The part ends a robot's upper arm and holds the elbow's bearings. Datum: the elbow pin's axis and the arm's middle plane.
- Arm: carbon tube, 88 outside, 84 inside. Its line runs 28 mm above the pin, and it ends 52 mm short of it.
- Two ball bearings 25 × 47 × 12, centred 34 mm to each side of the middle plane, fitted from outside.
- Each bearing stops against a separate ring on its inner side: 69 in diameter, 6 thick, with a 1 mm pilot and five M4 threads on a 60 circle.
- Between the rings swings the forearm's eye, 36 wide and 22 in radius.
- The forearm loads the pin with up to 1.1 kN in the arm's plane.
- A calibration fixture locates on 4 mm pins in both outer faces, 32 toward the shoulder and 35 above the pin.
- 120 a year, for a dry, dusty hall.

Mass at the elbow costs shoulder torque, so I mill the fork from one block of 7075. One piece also keeps both bearing seats in line.

The slot follows from what stands in it: 36 for the eye, two rings of 6 and 3 mm of air on each side make 54. The cheeks are 15 thick, for the bearing's 12, the ring's pilot of 1 and a recess of 2. Countersunk holes take the ring's screws from outside.

A round body of the tube's 44 radius would be only 26 mm tall at the cheeks' outer faces, 42 out. So the fork is round above the tube's line and square below it, where the bearings sit.

A plug 83.8 in diameter and 40 long goes into the tube. Its 10,500 mm² of bond carries a pull of 1.1 kN along the arm at a mean of 0.1 MPa. The pin lies 28 mm off the tube's line, so this pull also bends the joint with 31 N m, and the shear peaks at 0.24 MPa. Across the arm the same load acts 72 mm from the plug's middle: 79 N m, or 0.36 MPa. Epoxy bears over 10 MPa. I bore it to 78, down to a 12 mm web behind the slot.

The model, in CadQuery:

```python
"""Elbow fork. Round like the tube above its line, square below it."""

import math
import cadquery as cq

ARM_DROP = 28
LEAD_IN = 0.5
BOND = 0.2  # glue gap on the diameter
CLEAR = {3: 3.4, 4: 4.5, 5: 5.5, 6: 6.6, 8: 9, 10: 11, 12: 13.5, 16: 17.5}
SINK = {3: 6.72, 4: 8.96}  # ISO 10642 heads
B6005 = (25, 47, 12, 32)
MAIN_SEAT = B6005[1] - 0.02
TUBE_D, TUBE_WALL, PLUG_L, PLUG_BORE = 88, 2, 40, 78  # wall and plugs
FORK_END, FORK_HALF, FORK_SLOT, FORK_R, FORK_ROOT, FORK_WEB = 52, 42, 27, 39, 36, 44
FORK_COLLAR, FORK_BLEND, FORK_CROWN, FORK_GAUGE = 48, 10, 42, (-32, 35)
RING_CIRCLE = 60
RING_SCREWS = 5
CHEEK_T = FORK_HALF - FORK_SLOT


def polar(radius, degrees):
    return radius * math.cos(math.radians(degrees)), radius * math.sin(math.radians(degrees))


def point_of(d):
    return d / 2 / math.tan(math.radians(59))


def tangent(circle, following):
    """The ends of the line that a band takes between circles (x, y, radius), given anticlockwise."""
    (x, y, r), (u, v, s) = circle, following
    normal = math.degrees(math.atan2(v - y, u - x) - math.acos((r - s) / math.hypot(u - x, v - y)))
    (a, b), (c, d) = polar(r, normal), polar(s, normal)
    return (x + a, y + b), (u + c, v + d)


PLUG_D = TUBE_D - 2 * TUBE_WALL - BOND


def bearing_nest(part, side):
    """A 6005 goes through the cheek, against a ring that five screws draw to its inner face."""
    cheek = cq.Workplane(cq.Plane((0, 0, side * FORK_HALF), (side, 0, 0), (0, 0, side)))
    return (
        part.copyWorkplane(cheek)
        .pushPoints([(0, 0)])
        .cskHole(MAIN_SEAT, MAIN_SEAT + 2 * LEAD_IN, 90, CHEEK_T)
        .copyWorkplane(cheek)
        .polarArray(RING_CIRCLE / 2, 90, 360, RING_SCREWS)
        .cskHole(CLEAR[4], SINK[4], 90, CHEEK_T)
    )


top, low, radius = ARM_DROP + TUBE_D / 2 + 1, ARM_DROP - TUBE_D / 2 - 1, TUBE_D / 2

# side outline
heel, sole = tangent((-FORK_CROWN - 2, low + 6, 4), (0, 0, FORK_R))
brow, crown = tangent((0, 0, FORK_R), (-FORK_CROWN, top - 15, 15))
notch = heel[0] + (low - heel[1]) * (sole[0] - heel[0]) / (sole[1] - heel[1])
fork = (
    cq.Workplane("XY", origin=(0, 0, -FORK_HALF))
    .moveTo(-FORK_END, low)
    .lineTo(notch, low)
    .lineTo(*sole)
    .threePointArc((FORK_R, 0), brow)
    .lineTo(*crown)
    .tangentArcPoint((-FORK_CROWN, top), relative=False)
    .lineTo(-FORK_END, top)
    .close()
    .extrude(2 * FORK_HALF)
    .edges(cq.selectors.NearestToPointSelector((notch, low, 0)))
    .fillet(10.5)
)

# slot between the cheeks
fork = fork.cut(
    cq.Workplane("XY", origin=(-FORK_ROOT, 0, 0))
    .box(2 * TUBE_D, 2 * TUBE_D, 2 * FORK_SLOT, centered=(False, True, True))
)

# round above the tube line, square below it
fork = fork.intersect(
    cq.Workplane("YZ", origin=(-FORK_COLLAR, ARM_DROP, 0))
    .moveTo(-TUBE_D, -radius)
    .lineTo(0, -radius)
    .threePointArc((radius, 0), (0, radius))
    .lineTo(-TUBE_D, radius)
    .close()
    .extrude(2 * FORK_COLLAR)
)

# blend from the square to the tube
fork = fork.cut(
    cq.Workplane("XY", origin=(-FORK_COLLAR, ARM_DROP, 0))
    .polyline([(0, radius), (FORK_BLEND, radius + FORK_BLEND), (FORK_BLEND, TUBE_D), (0, TUBE_D)])
    .close()
    .revolve(360, (0, 0), (1, 0))
)

# collar and plug
fork = fork.union(
    cq.Workplane("XY", origin=(-FORK_END, ARM_DROP, 0))
    .polyline([
        (FORK_END - FORK_COLLAR, 0),
        (FORK_END - FORK_COLLAR, radius),
        (0, radius),
        (0, PLUG_D / 2),
        (LEAD_IN - PLUG_L, PLUG_D / 2),
        (-PLUG_L, PLUG_D / 2 - LEAD_IN),
        (-PLUG_L, 0),
    ])
    .close()
    .revolve(360, (0, 0), (1, 0))
)
fork = fork.cut(
    cq.Workplane("YZ", origin=(-FORK_END - PLUG_L, ARM_DROP, 0))
    .circle(PLUG_BORE / 2)
    .extrude(FORK_END + PLUG_L - FORK_WEB - 4)
)

for side in (1, -1):
    fork = bearing_nest(fork, side)

# for the calibration fixture
gauge = (
    cq.Workplane("XZ", origin=(*FORK_GAUGE, 0))
    .polyline([(0, FORK_HALF), (2, FORK_HALF), (2, FORK_HALF - 8), (0, FORK_HALF - 8 - point_of(4))])
    .close()
    .revolve(360, (0, 0), (0, 1))
)
fork = fork.cut(gauge).cut(gauge.mirror("XY"))

result = fork
```
